A crane's columns stand free on the floor, each welded to an anchored base plate. This part stiffens that joint at the middle of each column face.

Datum: the corner where the column's face meets the top of the base plate.
- Column: 500 square hollow section, wall 12.
- Base plate: 40 thick, reaching 400 out from the face.
- Anchors: a row 310 out from the face, the nearest ones 240 to each side of the face's middle. Their nuts need spanner room.
- A weld runs along the corner itself.
- Load: an overturning moment of 160 kN m at the column's foot, from any side, when the crane runs into its end stops.
- Indoors, dusty.
- 320 a year, four to a column.

The moment must pass from the anchors into a thin column wall. The anchor rows lie 1,120 apart, so each side takes 160 / 1.12 = 143 kN. At 310 from the face that makes 44 kN m.

I use S355 plate, flame-cut and welded in: a flat profile needs no tooling, and 50 mm is thick for plasma but easy for oxy-fuel. It stands 800 high, because the height spreads the push on the 12 mm wall; half the height would make it about four times as hard per millimetre. Bending at the root is only 44 x 10⁶ / (50 x 780² / 6) = 9 MPa, so the 50 thickness is far more than strength asks.

The foot runs 345 out, past the anchor row, and leaves 55 of base plate for the weld. The outer edge is 220 high and slopes to 50 wide at the top. A 20 mm snipe clears the corner weld.

The part in OpenSCAD (millimetres):

```openscad
// Foot gusset.

$fn = 96;

GUSSET_T = 50;
SNIPE = 20;
FOOT_GUSSET = [[SNIPE, 0], [345, 0], [345, 220], [50, 800], [0, 800], [0, SNIPE]];

module plate(corners, thickness) {
    linear_extrude(thickness)
        polygon(corners);
}

module foot_gusset() {
    plate(FOOT_GUSSET, GUSSET_T);
}

foot_gusset();
```
